Inside a zinc cover, the trimmed ends of four data wires come within 0.5 mm of bare metal. They carry up to 57 V, and a badly trimmed end must not reach the zinc. The cover has a recess for insulation, 3.6 x 12.2 mm and 0.4 deep. Measured from its front edge and its middle, the wire ends lie between 1.6 and 3.1 mm back and within 5.6 mm to each side. Two covers a jack make 2,000,000 pieces a year, for dry use up to 60 °C.

Only a thin insulating layer is needed, and it carries no load, so self-adhesive PET film does the job without a mould or a fastener. At 0.125 mm it withstands far more than 57 V and is stiff enough to handle. It uses less than a third of the recess's depth, so its surface stays clear of the wire ends by about 0.37 mm.

The piece is 3.4 x 12.0 mm, which leaves 0.1 all round for placing it. Centred, it still reaches at least 0.4 beyond the wire ends on every side. A rotary die cuts it from tape to about ±0.1 mm, which the recess allows; a steel-rule die's ±0.25 could make it longer than the recess. A piece cut 0.1 short and laid against one end of the recess still reaches 6.1 - 0.3 - 5.6 = 0.2 mm beyond the wire ends at the other. The corners are rounded to 0.3 so that they don't lift.

The model, in OpenSCAD:

```openscad
// Liner. Self-adhesive film between the zinc cover and the cut ends of the wires.
//
// The recess's front edge is at x = 20.4 and its middle at y = 0. The face at z = 0 looks at the wires; the other one sticks to the zinc.

$fn = 96;

recess_x = [20.4, 24.0];
recess_w = 12.2;
liner_t = 0.125;
liner_gap = 0.1;
liner_r = 0.3;

translate([(recess_x[0] + recess_x[1]) / 2, 0, 0])
    linear_extrude(liner_t)
        offset(r = liner_r)
            square([recess_x[1] - recess_x[0] - 2 * (liner_gap + liner_r),
                    recess_w - 2 * (liner_gap + liner_r)], center = true);
```
